Two sheet covers slide into a benchtop instrument's side rails from behind. A trim at each rear corner must then shut them in, and come off with a hand tool for service. The same piece fits left and right; we need 300 a year.

Datum (mm): x rearward from the covers' front edge, y outward from the middle, z up from half height.

- Rail: end face x 348, M4 threads at y 217, z ±25.5.
- Rear panel: 2 thick, outer face x 350, reaching out to y 222 and notched round the rail's threads.
- Covers: 1.5 thick, rear edges x 350, outer faces y 225 and z ±87.5.
- Gas fittings on the panel reach out to y 196.
- The lower cover carries the rear feet. If someone pulls the 27 kg instrument forward, the feet drag that cover rearward with about 106 N, shared by both trims.

The trim is a stop before it is decoration. Its 5 mm outer plate, from y 221 to 226, stands right behind the covers' side walls, so neither cover can slide out. With half the weight on the rear feet and a friction of 0.8, the drag is 0.8 × 27 × 9.81/2 = 106 N, or 53 N a trim.

A 6 mm pad inside the plate passes two M4 screws into the rail's end. It presses on the rear panel round the notches, so the same screws also hold the panel's side against the rail. The pad begins at y 200, 4 mm clear of the gas fittings.

Plate and pad are milled in one piece from 6061-T6 and powder-coated. The piece is symmetrical about half height and so fits both sides. The plate reaches 14.5 mm behind the covers, has 4 mm bevels above and below, and narrows to 8.5 mm at a shallow waist.

The model, in CadQuery:

```python
"""Rear trim."""

import cadquery as cq

BOTH = (1, -1)
CLEAR = {3: 3.4, 4: 4.5, 5: 5.5, 8: 8.5}

CASE_W, CASE_D, CASE_H = 450, 350, 175
TRIM_Y = CASE_W / 2 + 1
TRIM_T, TRIM_CHAMFER = 5, 4
TRIM_IN = TRIM_Y - TRIM_T
RAIL_PORT_Y, RAIL_PORT_Z = 217, 25.5
REAR_PAD = 6
TRIM_SCREWS = [(RAIL_PORT_Y, j * RAIL_PORT_Z) for j in BOTH]


def bevelled_plate(half):
    """The trim's outer plate, from the upper half of its outline, bevelled above and below."""
    full = [[(x, j * (z - less)) for j in BOTH for x, z in half[::j]] for less in (0, TRIM_CHAMFER)]
    plate = (
        cq.Workplane("XZ", origin=(0, TRIM_IN, 0))
        .polyline(full[0]).close()
        .extrude(-(TRIM_T - TRIM_CHAMFER))
    )
    bevel = (
        cq.Workplane("XZ", origin=(0, TRIM_Y - TRIM_CHAMFER, 0))
        .polyline(full[0]).close()
        .workplane(offset=-TRIM_CHAMFER)
        .polyline(full[1]).close()
        .loft(ruled=True)
    )
    return plate.union(bevel)


tip, waist = CASE_D + 14.5, CASE_D + 8.5
plate = bevelled_plate([(CASE_D, CASE_H / 2), (CASE_D + 7, CASE_H / 2), (tip, 75)])

notch = (
    cq.Workplane("XZ", origin=(0, TRIM_IN, 0))
    .polyline([(tip, 49.5), (waist, 41), (waist, -41), (tip, -49.5)]).close()
    .extrude(-TRIM_T)
    .edges("|Y").edges("<X").fillet(3)
)

pad = (
    cq.Workplane("YZ", origin=(CASE_D, 0, 0))
    .moveTo((200 + TRIM_IN) / 2, 0)
    .rect(TRIM_IN - 200, 166)
    .pushPoints(TRIM_SCREWS)
    .circle(CLEAR[4] / 2)
    .extrude(REAR_PAD)
)

result = plate.cut(notch).union(pad)
```
